A spectrophotometer's top cover holds the touch screen and joins sides and front into one hood. In mm: x from the middle, y from the front, z from the bench.
- Screen: 165 x 100, visible 144 x 86, face centred at (62, 68.5, 189.5), tilted 22° to the user.
- Screen straps: screwed upward at x 36 and 88, each at y 13, z 161 and y 131, z 201. Presses reach 5 N.
- Light bar: 34.6 x 3, upright at (116.5, 15.4).
- Sides: screws along x at (-170, 335, 213), (-170, 460, 212), (165, 140, 197), (165, 265, 211).
- Front panel: screws along y at x -15 and 62, y 12, z 152.
- Sample lid: needs everything left of x -35, up to y 298.
- Lamp cover: begins at x 55, y 301; 3.6 mm pegs at (60, 340, 231), (60, 450, 231).
- Rear panel: inner face at y 496; stop it leaning in.
- 3,000 a year.

An arched skin with a sunken window and fixings on every side suits injection moulding at this number. The cover is PC-ABS V0, 3 mm thick, and its mould opens upward.

That direction settles the window. Its edges flare at 35° from the screen's axis, which itself leans 22°. The steepest edge therefore keeps 35 - 22 = 13° of draft, and a gloved finger can reach the rim of the picture.

The screws to the sides and front lie across the mould's travel. Their tabs are forks, open below, so those holes need no slides.

The trim that keeps the tabs inside the skin would cut too much from four of them. The two front tabs would end at z 155, 3 mm above their screws' axis, so those screws would grip nothing. The two left tabs would lose their outer 1.3 mm, which leaves 1.2 mm of 2.5 and a gap to the side's seats at x -170.2. So these four stay whole below the top's edge: the front ones run down to z 147, with their forks round z 152, and the left ones keep their 2.5 mm and meet the seats.

Four 6.5 mm bosses take the screen's straps, so a press of 5 N goes into the cover through screws. Two ledges with 4.2 mm holes receive the lamp cover's 3.6 mm pegs, with 0.3 mm of play all round. At the back, two ribs stand about 0.4 mm in front of the rear panel and stop it when a plug is pushed in.

CAD program (build123d, mm):

```python
"""Top cover."""

import math
from functools import cache
from build123d import *

DEPTH = 501
WALL = 3
GAP = 0.8
DRAFT = 0.6
LEFT, RIGHT, SPLIT = -171, 165, -35  # edges of the dark middle, and the seam beside the lid
SEAM_Z = 161
BEVEL = (6.5, 11)
ARCH_Y = (-25, 50, 125, 200, 300, 400, 510)  # each row below is an x, then the heights at these depths
CROWN = [(-180, 152, 194.5, 225, 240, 243, 242, 236), (SPLIT, 152, 193, 222, 237, 243.5, 243, 237), (175, 153, 186, 214, 227.5, 233.5, 233, 228)]
EDGE = (146, 181, 209, 223, 228.5, 229.5, 225)  # where dark meets white
SCREEN_AT = (62, 68.5, 189.5)
SCREEN_TILT = 22
WINDOW = (144, 86)
BAR_X = (99, 134)
BAR_Y = 13.9
BAR_T = 3
LID_Y = 298
HATCH_X = 55
HATCH_Y = 301
PILOT = 2.3
BOSS = 6.5
TABS = {"right": (140, 265), "left": (335, 460), "hatch": (335, 465)}
TAB_T, TAB_DROP, FRONT_TABS, FRONT_TAB_AT = 2.5, 16, (-15, 62), (12, 152)
LEDGES, LEDGE_Z = [(HATCH_X + 5, 340), (HATCH_X + 5, 450)], 231
STRAP_X = (36, 88)
STRAP_Y = (13, 131)
STRAP_Z = (161, 201)
REAR_Y = 496


def tan(angle):
    return math.tan(math.radians(angle))


X, Y, Z = Vector(1, 0, 0), Vector(0, 1, 0), Vector(0, 0, 1)
SCREEN = Plane(SCREEN_AT, X, Y.rotate(Axis.X, 90 + SCREEN_TILT))


def block(x, y, z):
    return Solid.make_box(x[1] - x[0], y[1] - y[0], z[1] - z[0], Plane((x[0], y[0], z[0])))


def peg(at, way, d, length, draft=0):
    """A round boss or hole that narrows along its way by the draft."""
    plane = Plane(at, z_dir=way)
    return Solid.make_cone(d / 2, d / 2 - length * tan(draft), length, plane) if draft else Solid.make_cylinder(d / 2, length, plane)


def outline(corners, plane=Plane.XY, inset=0):
    """A face through corners (u, v, radius) that run counter-clockwise."""
    points, runs = [Vector(*c[:2]) for c in corners], []
    for k, p in enumerate(points):
        a, b = (points[k - 1] - p).normalized(), (points[(k + 1) % len(points)] - p).normalized()
        half, middle, convex = math.radians(a.get_angle(b)) / 2, (a + b).normalized(), math.copysign(1, b.cross(a).Z)
        p, r = p + middle * (convex * inset / math.sin(half)), corners[k][2] - convex * inset if len(corners[k]) > 2 else 0
        runs.append([p + a * (r / math.tan(half)), p + middle * (r / math.sin(half) - r), p + b * (r / math.tan(half))] if r > 0 else [p])
    edges = []
    for k, run in enumerate(runs):
        edges += [Edge.make_line(runs[k - 1][-1], run[0])] + ([Edge.make_three_point_arc(*run)] if run[1:] else [])
    return Face(Wire(edges)).moved(plane.location)


def oblong(w, h, r=0):
    return [(u * w / 2, v * h / 2, *([r] if r else [])) for u, v in ((-1, -1), (1, -1), (1, 1), (-1, 1))]


def blend(*faces):
    return Solid.make_loft([f.outer_wire() for f in faces], ruled=True)


def prism(corners, plane, length, draft=0, inset=0):
    """An extrusion from the plane that narrows by the draft."""
    face = outline(corners, plane, inset)
    return blend(face, outline(corners, plane.offset(length), inset + abs(length) * tan(draft))) if draft else Solid.extrude(face, plane.z_dir * length)


def level(z, at=(0, 0)):
    return Plane((*at, z))


def cut(*tools):
    add(list(tools), mode=Mode.SUBTRACT)


def keep(tool):
    add(tool, mode=Mode.INTERSECT)


def skin(rows, drop=0, to=0):
    """All between the arched surface through the rows and the height `to`."""
    wires = []
    for x, *heights in rows:
        arch = [Vector(x, y, z - drop) for y, z in zip(ARCH_Y, heights)]
        rest = Wire.make_polygon([arch[-1], (x, ARCH_Y[-1], to), (x, ARCH_Y[0], to), arch[0]], close=False)
        wires.append(Wire([Edge.make_spline(arch, parameters=list(ARCH_Y)), *rest.edges()]))
    return Solid.make_loft(wires)


def under_edge(drop):
    return skin([(-260, *EDGE), (260, *EDGE)], drop)


@cache
def tab_z(y):
    return max(p.Z for p, _ in under_edge(TAB_DROP).find_intersection_points(Axis((0, y, 0), Z)))


@cache
def dome(inset):
    """The body of the dark top."""
    plan = [(LEFT + BEVEL[0], 0), (RIGHT - BEVEL[0], 0), (RIGHT + BEVEL[0], 2 * BEVEL[1]), (RIGHT + BEVEL[0], DEPTH + GAP), (LEFT, DEPTH + GAP), (LEFT, BEVEL[1])]
    with BuildPart() as p:
        add(prism(plan, level(SEAM_Z - 6), 95, DRAFT, inset))
        keep(skin(CROWN, inset * 1.07))
        if not inset:
            fillet([e for e in p.edges() if e.bounding_box().min.Z > SEAM_Z and e.center().Y < 2], 3)
        cut(skin([(RIGHT + dx, *(z - 0.7 * dx for z in EDGE)) for dx in (-20, 12)], inset * 1.2, 300))
    return p.part


@cache
def canopy():
    """The dark top as one shell, before it is parted into lid, top cover and lamp cover top."""
    with BuildPart() as p:
        add(dome(0))
        cut(dome(WALL))
        keep(block((LEFT - 5, RIGHT), (-5, 510), (SEAM_Z + 0.5, 250)))
        cut(under_edge(2.5))
    return p.part


def tab(plane, height):
    """A forked tab that hangs from the top, with its screw's axis along the plane's z."""
    with BuildPart() as p:
        with BuildSketch(plane):
            Polygon((-6, -5), (6, -5), (7, height), (-7, height), align=None)
            Circle(1.6, mode=Mode.SUBTRACT)
            Polygon((-1.8, -5), (1.8, -5), (1.6, 0), (-1.6, 0), align=None, mode=Mode.SUBTRACT)
        extrude(amount=TAB_T + 2, both=True)
        slope = tan(DRAFT)
        keep(prism([(-6, 6 * slope), (height, -height * slope), (height, TAB_T + height * slope), (-6, TAB_T - 6 * slope)], Plane(plane.origin - plane.x_dir * 8, plane.y_dir, plane.x_dir), 16))
    return p.part


def tab_planes(row):
    x, way = (LEFT + 0.8, X) if row == "left" else (RIGHT, -X)
    return [Plane((x, y, tab_z(y)), Z.cross(way), way) for y in TABS[row]]


FRONT_TAB_PLANES = [Plane((x, *FRONT_TAB_AT), -X, Y) for x in FRONT_TABS]
STRAP_SCREWS = [(x, y, z) for x in STRAP_X for y, z in zip(STRAP_Y, STRAP_Z)]


def bezel(grow, below=0):
    return prism(oblong(*WINDOW), SCREEN.offset(-below), 16 + below, -35, below * tan(35) - grow)


def hatch_top(side):
    """The lamp cover's part of the top: its opening (1) or the cover itself (-1)."""
    return prism([(HATCH_X, HATCH_Y), (180, HATCH_Y), (180, 520), (HATCH_X, 520)], level(200), 50, -side * DRAFT, -side * 0.05)


with BuildPart() as p:
    add([tab(plane, 30) for plane in tab_planes("right") + tab_planes("left") + FRONT_TAB_PLANES])
    add([peg(at, Z, BOSS, 25, -DRAFT) for at in STRAP_SCREWS])
    add([prism(oblong(16, 1.8), level(226, (x, REAR_Y - 1.3)), 15, -DRAFT) for x in (-130, 10)])  # keep the rear panel's top edge
    add([prism(oblong(2.4, 16), level(LEDGE_Z - 2, (HATCH_X - 1.8, y)), 15, -DRAFT) for _, y in LEDGES])
    add(bezel(WALL))
    keep(dome(WALL / 2))
    add([under_edge(2) & tab(plane, 30) for plane in tab_planes("left") + FRONT_TAB_PLANES])  # these stay whole below the top's edge, where the trim would cut into them
    add(canopy())
    cut(block((LEFT - 5, SPLIT + GAP / 2), (-5, LID_Y), (150, 250)), hatch_top(1))
    cut(prism([(LID_Y - 1, 215), (LID_Y + 4, 215), (LID_Y + 3.4, 236), (LID_Y - 1, 244.3)], Plane.YZ.offset(SPLIT + GAP / 2), -145))  # room for the lid's rear edge
    cut(bezel(0, 1), block(BAR_X, (BAR_Y - 0.35, BAR_Y + BAR_T + 0.05), (160, 185)))
    add([prism(oblong(14, 16), level(LEDGE_Z, (x - 1, y)), -2.5) for x, y in LEDGES])
    cut(*[peg((*at, LEDGE_Z), -Z, 4.2, 2.5) for at in LEDGES], *[peg(at, Z, PILOT, 25, 0.5) & dome(WALL - 0.5) for at in STRAP_SCREWS])

result = p.part
```
